- Draws fuel or oil from near the bottom of a welded aluminium tank, or returns it there, through a port high in the end wall. The tube may have no joint inside the tank.
- The port takes a 20 mm tube, welded in. The wall is 3 thick.
- Measured from the port's axis, the tank's floor is 280 below and its roof 32 above. The tank is 394 long inside.
- A hose end outside needs at least 25 of straight tube.
- The inlet should stay clear of dirt and water on the floor, yet leave little liquid unused.
- It is put in from inside, before the tank's tub is welded on.
- Needed: four a year, two for each of two tanks.

The tube only has to turn from level to straight down and stop short of the floor. One bend does that without a joint.

I use 20 × 2 tube in 6061-T6, which welds to the aluminium tank and leaves a 16 bore. The bend is 90 degrees at 80 radius, four diameters, to keep the tube round without a special mandrel.

A 60 straight goes through the wall: 30 outside for the hose, and 30 from the wall's outer face inward before the bend starts, so the weld lies on straight tube. After the bend, 180 of tail brings the open end 80 + 180 = 260 below the port. That leaves 20 over the floor for dirt and water to settle in.

The return uses the same tube: its oil or fuel comes in under the surface and doesn't froth. Both ends are sawn square.

The model, in CadQuery:

```python
"""Dip tube. z = 0 is the hose end, outside the tank; as fitted, z runs level and inward, and x points down."""

import math
import cadquery as cq

DIP_D, DIP_WALL, DIP_OUT, DIP_IN, DIP_BEND, DIP_DROP = 20, 2, 30, 30, 80, 180


def bent_tube(d, wall, straight, radius, angle, tail):
    """Up along z, then bent toward +x."""
    a = math.radians(angle)
    path = (
        cq.Workplane("XZ")
        .lineTo(0, straight)
        .tangentArcPoint((radius * (1 - math.cos(a)), radius * math.sin(a)))
        .polarLine(tail, 90 - angle)
    )
    return cq.Workplane("XY").circle(d / 2).circle(d / 2 - wall).sweep(path)


DIP_TUBE = (DIP_D, DIP_WALL, DIP_OUT + DIP_IN, DIP_BEND, 90, DIP_DROP)


def make_dip_tube():
    return bent_tube(*DIP_TUBE)


result = make_dip_tube()
```
